On top of a robot's hood a loose plastic ring sits on a moulded neck, and this part must hold it there while the arm swings, without tools or changes to either neighbour. It should come off by hand.

Heights count from the ring's underside. The ring is a cylinder of 58 mm, 15 high, with a 0.5 mm chamfer at its lower edge. Below it the neck is 49.5 mm across and widens downward by 2.5° a side, with 10 mm bare before it meets the hood. The load is the ring's 23 g and the rub of a light cable. The air is dry with some oil mist. Each robot has one, and 1,500 are built yearly.

Neither neighbour has a thread or a groove, so the grip must come from stretch. The band is NBR, which bears oil, and is moulded as a stepped sleeve: the lower part fits the neck, the upper part the ring, with a 2 mm web under the ring's edge between them.

Both bores are 0.6 mm smaller in radius than what they hold, a stretch of a little over 2 %. That grips firmly and still goes on by hand. The neck's taper tends to push a tight band upward, but its slope is only 0.04, far below the friction of rubber on plastic.

The band covers 8 mm of the neck, inside the 10 that are bare, and 10 mm of the ring. Its wall is at least 2.1 mm before it is stretched, and the outer step is chamfered.

The model, in CadQuery:

```python
"""Neck band."""

import math
import cadquery as cq

NECK_R, NECK_TOP, NECK_DRAFT = 24.6, 584, 2.5
NECK_CAP_R = 29
NECK_CAP_LOW = 580
BAND_LOW, BAND_TOP, BAND_T = 572, 590, 1.5


def neck_r(z):
    return NECK_R + (NECK_TOP - z) * math.tan(math.radians(NECK_DRAFT))


BAND_GRIP = 0.6  # stretched over the neck and the cap
NECK_BAND = [
    (neck_r(BAND_LOW) - BAND_GRIP, BAND_LOW - NECK_CAP_LOW),
    (neck_r(BAND_LOW) + BAND_T, BAND_LOW - NECK_CAP_LOW),
    (neck_r(BAND_LOW) + BAND_T, -2),
    (NECK_CAP_R + BAND_T - 1.2, -2),
    (NECK_CAP_R + BAND_T, -2 + 1.2),
    (NECK_CAP_R + BAND_T, BAND_TOP - NECK_CAP_LOW),
    (NECK_CAP_R - BAND_GRIP, BAND_TOP - NECK_CAP_LOW),
    (NECK_CAP_R - BAND_GRIP, 0),
    (neck_r(NECK_CAP_LOW) - BAND_GRIP, 0),
]

result = cq.Workplane("XZ").polyline(NECK_BAND).close().revolve(360, (0, 0, 0), (0, 1, 0))
```
